- A valve pod is pushed into its drive by hand, and this piece makes the connection. The user can't see the two meet, but the piece is in sight when the pod is out. 3,000 a year.
- Datum: its rear face, towards the drive.
- Drive spline, plastic, reaching in from behind: root 9 mm, 12.2 over the teeth. Eight teeth, 1.8 wide, stand at 45°; those at 90° and 135° are joined into one. Narrow teeth reach to 6, the wide one to 7, a round nose of 9 mm to 10. All narrow forwards with 0.6° of draft.
- Valve shaft, steel: 7.96 mm, from 11 forwards, with a flat 3.3 above its axis. A vertical 2.5 mm hole at 15.5 takes a spring pin 16 long.
- A nut on the pod begins at 20.5.
- The housing round it has a bore of 32.5 at the datum, widening to 32.9 at the piece's front.
- Torque: 1.77 N m at a stall, both ways. Angular play up to 1.5° each way is allowed.

A socket with a wide tooth space would need broaching or erosion in metal; a mould core forms it directly. Glass-filled PA6 is strong enough: the torque gives about 330 N at the teeth, or some 5 MPa if all seven share it.

The socket is 11 mm deep, so the nose ends 1 mm short of the shaft. Its 0.15 mm of play on each flank lets the teeth slide in by hand and costs 1.4° each way. A cone at the mouth, wider than the nose by 0.85 mm all round, catches it when the pod comes in off centre.

The front bore has a flat that fixes the angle between spline and shaft. The pin secures the joint; the coupling, 16.3 mm outside at the rear and 15.9 at the front, is flush with the pin's ends. With 19.5 mm in all it stays 1 mm clear of the nut. Core and cavity form the two ends, and side pins the cross hole.

CAD program (CadQuery, mm):

```python
"""Coupling, built along z from its rear face, with y up.

The places ending in _AT count from a point 39 mm behind that face.
"""

from math import cos, radians, sin, sqrt, tan
import cadquery as cq

DRAFT = 0.6
JOURNAL_BORE = 8
SPLINE_D = 12.2
SPLINE_ROOT_D = 9
SPLINE_TOOTH = 1.8
SPLINE_PLAY = 0.15
SHAFT_AT = 50
SHAFT_FLAT = 3.3
COUPLING_AT, COUPLING_D, COUPLING_L = 39, 16.3, 19.5
SOCKET_L, SOCKET_LEAD = SHAFT_AT - COUPLING_AT, 0.7
CROSS_PIN, CROSS_AT = (2.5, 16), 54.5


def polar(r, angle):
    return r * cos(radians(angle)), r * sin(radians(angle))


def d_outline(workplane, d, flat):
    """A round with a flat on +y."""
    x = sqrt((d / 2) ** 2 - flat**2)
    return workplane.moveTo(x, flat).threePointArc((0, -d / 2), (-x, flat)).close()


def spline_outline(play=0, teeth=8):
    """Eight teeth; two are joined into a wide one, so that the pod seats one way."""
    outline = cq.Sketch().circle(SPLINE_ROOT_D / 2 + play)
    # each bar makes two opposite teeth
    for i in range(teeth // 2):
        outline = outline.rect(2 * SPLINE_D, SPLINE_TOOTH + 2 * play, angle=i * 360 / teeth)
    return (
        outline.polygon([(0, 0), polar(SPLINE_D, 90), polar(SPLINE_D, 135), (0, 0)])
        .circle(SPLINE_D / 2 + 2 * play, mode="i")
        .clean()
    )


socket = cq.Workplane("XY").placeSketch(spline_outline(SPLINE_PLAY)).extrude(SOCKET_L, taper=DRAFT)
lead = cq.Solid.makeCone(
    SPLINE_ROOT_D / 2 + SPLINE_PLAY + SOCKET_LEAD, SPLINE_ROOT_D / 2, SPLINE_PLAY + SOCKET_LEAD
)

# the shaft's bore widens towards the front
bore_l = COUPLING_L - SOCKET_L
widening = bore_l * tan(radians(DRAFT))
bore = d_outline(cq.Workplane("XY", origin=(0, 0, SOCKET_L)), JOURNAL_BORE, SHAFT_FLAT + 0.02)
bore = d_outline(
    bore.workplane(offset=bore_l), JOURNAL_BORE + 2 * widening, SHAFT_FLAT + 0.02 + widening
).loft()

cross_hole = (
    cq.Workplane("XZ", origin=(0, 0, CROSS_AT - COUPLING_AT))
    .circle(CROSS_PIN[0] / 2)
    .extrude(COUPLING_D, both=True)
)

coupling = (
    cq.Workplane(obj=cq.Solid.makeCone(COUPLING_D / 2, COUPLING_D / 2 - 0.2, COUPLING_L))
    .cut(socket)
    .cut(cq.Workplane(obj=lead))
    .cut(bore)
    .cut(cross_hole)
)

result = coupling
```
